Each side of a drone's battery bay needs an upright wall that carries the canopy; 400 a year. Datum is the deck's top at the aircraft's centre: x outward, y along the wall, z up.

The lid's lip passes down at x 184.8. An arch-shaped cover meets the wall's outer face near x 187.6; its rim is 758 long and 207 high, with a crown of 836 radius and shoulders of 54. Five M4 posts carry it, at y ±344, z 21; y ±316, z 73; and y 0, z 122.

Inside, cross sills take 3 mm rivets at y ±311 and ±325, z 119, and a seal ledge at y ±110 and ±285, z 122. M5 screws hold the wall to the deck at x 197.5, y ±114.

A radio lead crosses at z 34. The canopy weighs 2.5 kg; reckon with 3 g. Every gram counts.

The load is only 75 N, so 1.5 mm sheet is enough, and the shape follows the neighbours. The wall stands at x 186 to 187.5, which leaves the lid's lip 1.2 mm to pass. Its outline follows the arch's rim and stands just beyond it, so the joint shows no gap.

A foot 300 mm wide is folded outward under the arch, where the deck's screws are. Beside the foot the wall ends 4 mm above the deck, clear of the bend.

Two windows from z 24 to 111, with a 30 mm strut between them, let the radio lead through and save 0.2 kg a wall. The metal left above them carries the sill and ledge rivets.

5052-H32 folds without cracking. One laser cut makes outline, windows and holes; one bend follows, and a router breaks the edges.

The model, in CadQuery:

```python
"""Bulkhead. The deck's top, the brief's z = 0, lies at z = 777 here; x and y are the brief's."""

from math import cos, radians, sin, sqrt
import cadquery as cq

CLEAR = {3: 3.4, 4: 4.5, 5: 5.5, 6: 6.6, 8: 8.2}  # screw: its clearance hole
SIDES = (1, -1)
ARMS = range(6)
ARM_Z = 743
DECK_T = 2
BAY_H = 64
DECK_Z = ARM_Z + BAY_H / 2 + DECK_T
POST_RINGS = (120, 228)
POSTS = [(r * cos(radians(30 + 60 * k)), r * sin(radians(30 + 60 * k))) for r in POST_RINGS for k in ARMS]
LID_Z = 912
BULKHEAD_X = 186
SHEET_T = 1.5
BULKHEAD_RIM = (379.5, 985, 836, 54)  # half length, top, radius of the crown, radius of the shoulders
SIDE_LEDGE_HOLES = (-285, -110, 110, 285)
SIDE_LEDGE_Z = 899
BULKHEAD_WINDOW = (592, 801, 888)
ARCH_POSTS = [(-344, 798), (-316, 850), (0, SIDE_LEDGE_Z), (316, 850), (344, 798)]
SILL_Y = 318
SILL_DROP = 24
SILL_RIVETS = (-7, 7)
FOOT_W = 300
FOOT_X = 208

RIVET_HOLE = 3.1
WALL_FOOT = DECK_Z + 2 * SHEET_T + 1  # the bulkhead's lower edge, clear of its foot's bend
SILL_RIVET_Z = LID_Z - SILL_DROP + 8
FOOT_SCREWS = [POSTS[6], POSTS[11]]


def holes(places, d):
    """Round holes through the wall, at (y, z)."""
    return cq.Workplane("YZ").workplane(offset=BULKHEAD_X).pushPoints(places).circle(d / 2).extrude(SHEET_T)


def arch(x, half, top, crown_r, shoulder_r, foot):
    """A sheet across the canopy at x: upright ends, round shoulders, a crowned top."""
    corner = top - crown_r + sqrt(crown_r**2 - half**2)
    return (
        cq.Workplane("YZ")
        .workplane(offset=x)
        .moveTo(-half, corner)
        .lineTo(-half, foot)
        .lineTo(half, foot)
        .lineTo(half, corner)
        .threePointArc((0, top), (-half, corner))
        .close()
        .extrude(SHEET_T)
        .edges("|X")
        .edges(">Z")
        .fillet(shoulder_r)
    )


# the window, in two halves beside a middle post
length, foot, top = BULKHEAD_WINDOW
window = (
    cq.Workplane("YZ", origin=(BULKHEAD_X, 0, (foot + top) / 2))
    .rect(length, top - foot)
    .extrude(SHEET_T)
    .edges("|X")
    .fillet(12)
    .cut(cq.Workplane("XY").box(10, 30, 2 * (top - foot)).translate((BULKHEAD_X, 0, (foot + top) / 2)))
)

wall = (
    arch(BULKHEAD_X, *BULKHEAD_RIM, WALL_FOOT)
    .cut(window)
    .cut(holes([(side * SILL_Y + y, SILL_RIVET_Z) for side in SIDES for y in SILL_RIVETS], RIVET_HOLE))
    .cut(holes([(y, SIDE_LEDGE_Z) for y in SIDE_LEDGE_HOLES], RIVET_HOLE))
    .cut(holes(ARCH_POSTS, CLEAR[4]))
)

# the bent foot; the inner radius is one thickness
bend_x = BULKHEAD_X + 2 * SHEET_T
bend_z = DECK_Z + 2 * SHEET_T
flange = (
    cq.Workplane("XZ")
    .moveTo(BULKHEAD_X, WALL_FOOT)
    .lineTo(BULKHEAD_X, bend_z)
    .tangentArcPoint((bend_x, DECK_Z), relative=False)
    .lineTo(FOOT_X, DECK_Z)
    .lineTo(FOOT_X, DECK_Z + SHEET_T)
    .lineTo(bend_x, DECK_Z + SHEET_T)
    .tangentArcPoint((BULKHEAD_X + SHEET_T, bend_z), relative=False)
    .lineTo(BULKHEAD_X + SHEET_T, WALL_FOOT)
    .close()
    .extrude(FOOT_W / 2, both=True)
)

foot_holes = (
    cq.Workplane("XY")
    .workplane(offset=DECK_Z)
    .pushPoints(FOOT_SCREWS)
    .circle(CLEAR[5] / 2)
    .extrude(WALL_FOOT - DECK_Z)
)

result = wall.union(flange).cut(foot_holes)
```
